- Carries the ball rail of a sliding guard inside a plastic hood, ends its travel at exactly 107 mm, and holds its catches and position sensor.
- Datum: middle of the carriage's outer face with the guard pulled out; x forward, y toward the guard, z up, but leaning 0.5° toward the guard, as the guard's drafted side does.
- Rail: base at y −13, 148 long, centred at x −53.5; six M4 threads in its base, pitch 25.
- Carriage: 45.4 long, z ±13.5, y −10 to 0; slides backward.
- Hood: three bosses for 3.5 mm tapping screws, faces at z 18, x −114, −53, 8, y −26. Its wall is at y −36. The boss faces are level and do not lean with the datum. The hood's mouth leaves 0.7 mm above the guard's top wall and 0.3 mm below it; that wall's far edge is at y 117.
- A 4 mm catch pin travels with the carriage, along y, axis at x 0 (guard out) and z −18.5, tip at y −8.5. An M4 ball plunger must click behind it at each end.
- An M5 x 0.5 inductive sensor must see the carriage only when the guard is out.
- A hand may push 35 N against either end.
- Yearly need: 1,000.

Rail, stops, catches and sensor all depend on each other's positions, so one piece of sheet holds them: 2 mm steel, laser cut, folded and zinc plated.

The section is a Z. Its web carries the rail, and the upper flange turns outward to the hood's bosses. The lower flange turns inward under the catch pin and holds the plungers and the sensor.

The upper flange is folded to 89.5° from the web, so that it lies flat on the level bosses. With a square flange they would turn the whole track by 0.5°. That would lift the guard's far edge by (117 + 26) × tan 0.5° = 1.2 mm, and the hood leaves only 0.7. Folding holds only about ±0.5°, which would again move the edge 1.2 mm, up or down, and below it the hood leaves 0.3. So each track must also be trued in a gauge to ±0.1°, which moves the edge by 143 × tan 0.1° = 0.25 mm.

Tabs 12 mm wide are folded up at both ends, 152.4 mm apart, which is the carriage's 45.4 plus 107. A push of 35 N at a tab's tip gives 35 × 11.5 / (12 × 2² / 6) = 50 MPa, which this steel bears.

The plungers stand at x −1.7 and −105.3, each 1.7 mm inside the pin's end position. The ball therefore still presses the pin toward its stop. The sensor at x 14 loses the carriage's edge after about 9 mm of travel.

Two millimetres hold few turns of an M4 or M5 thread, so plungers and sensor also get lock nuts.

The model, in FreeCAD:

```python
"""Guard track. Its web carries the rail, its lower flange the catches and the sensor; the end tabs stop the carriage."""

import FreeCAD as App
import Part
from FreeCAD import Vector

UP = Vector(0, 0, 1)
FRONT = Vector(1, 0, 0)
RIGHT = Vector(0, 1, 0)
CLEAR = {3: 3.4, 4: 4.5}
GUARD_TRAVEL = 107
GUARD_RAIL_L = 148
TRACK_T, TRACK_Y, TRACK_Z, TRACK_TAB, TRACK_SCREWS = 2, (-32, -1.5), (-24.5, 18), 12, [(x, -26) for x in (-114, -53, 8)]
CATCH_Y = -6
CATCH_OFF = 1.7
GUARD_SENSOR_X = 14
CATCHES = [(-CATCH_OFF, CATCH_Y), (CATCH_OFF - GUARD_TRAVEL, CATCH_Y)]  # a ball clicks behind the guard's hardened pin at each end
RAIL_H = 13
RAIL_PITCH = 25
CARRIAGE_L = 45.4
LEAN = 0.00873  # tangent of 0.5 degrees: the datum leans, but the hood's bosses are level


def level(points, z):
    return [Vector(x, y, z) for x, y in points]


def both(size):
    return -size / 2, size / 2


def holes(way, points, d, depth):
    """Cylinders that go in from the points, against way."""
    return [Part.makeCylinder(d / 2, depth, p, way * -1) for p in points]


def rail_holes(length):
    count = int((length - 10) // RAIL_PITCH) + 1
    return [(k - (count - 1) / 2) * RAIL_PITCH for k in range(count)]


def folded(way, points, t, span):
    """A strip of thickness t along the middle line through points, bent to an inside radius of t.

    It spans from span[0] to span[1] along way.
    """
    points = [p + way * span[0] for p in points]
    sides, starts, ends = [], [], []
    for side in both(t):
        edges = []
        last = points[0] + way.cross((points[1] - points[0]).normalize()) * side
        starts.append(last)
        for before, corner, after in zip(points, points[1:], points[2:]):
            a = (corner - before).normalize()
            b = (after - corner).normalize()
            left = 1 if way.cross(a).dot(b) > 0 else -1
            centre = corner + (b - a) * (1.5 * t / a.cross(b).Length)
            r = 1.5 * t - side * left
            bend = centre - way.cross(a) * (left * r)
            edges.append(Part.LineSegment(last, bend).toShape())
            last = centre - way.cross(b) * (left * r)
            edges.append(Part.Arc(bend, centre + (a - b).normalize() * r, last).toShape())
        end = points[-1] + way.cross((points[-1] - points[-2]).normalize()) * side
        edges.append(Part.LineSegment(last, end).toShape())
        ends.append(end)
        sides.append(edges)
    outline = sides[0] + [Part.LineSegment(*ends).toShape()] + sides[1][::-1] + [Part.LineSegment(*starts).toShape()]
    section = Part.Face(Part.Wire(outline))
    return section.extrude(way * (span[1] - span[0]))


TRACK_X = (-GUARD_TRAVEL - CARRIAGE_L / 2, CARRIAGE_L / 2)
GUARD_RAIL_SCREWS = [(u - GUARD_TRAVEL / 2, 0) for u in rail_holes(GUARD_RAIL_L)]
TRACK_THREADS = [(CATCHES, 4), ([(GUARD_SENSOR_X, CATCH_Y)], 5)]

t = TRACK_T
y, low, high, rear, front = -RAIL_H - t / 2, TRACK_Z[0] + t / 2, TRACK_Z[1] - t / 2, TRACK_X[0] - t / 2, TRACK_X[1] + t / 2
inner, outer = [high + LEAN * (v - TRACK_SCREWS[0][1]) for v in (y, TRACK_Y[0])]  # the upper flange lies flat on the bosses; its fold of 89.5 degrees is trued to 0.1
channel = folded(FRONT, [Vector(0, TRACK_Y[1], low), Vector(0, y, low), Vector(0, y, inner), Vector(0, TRACK_Y[0], outer)], t, (TRACK_X[0] + t, TRACK_X[1] - t))
tabs = folded(UP, level([(rear, TRACK_Y[1]), (rear, y), (front, y), (front, TRACK_Y[1])], 0), t, both(TRACK_TAB))
track = channel.fuse(tabs).removeSplitter()

cuts = holes(RIGHT, [Vector(x, -RAIL_H, z) for x, z in GUARD_RAIL_SCREWS], CLEAR[4], t)
cuts += holes(Vector(0, -LEAN, 1), level(TRACK_SCREWS, TRACK_Z[1] + 1), 4, t + 2)  # square to the upper flange
for points, d in TRACK_THREADS:
    cuts += holes(UP, level(points, TRACK_Z[0] + t), d, t)

result = track.cut(cuts)
Part.show(result)
```
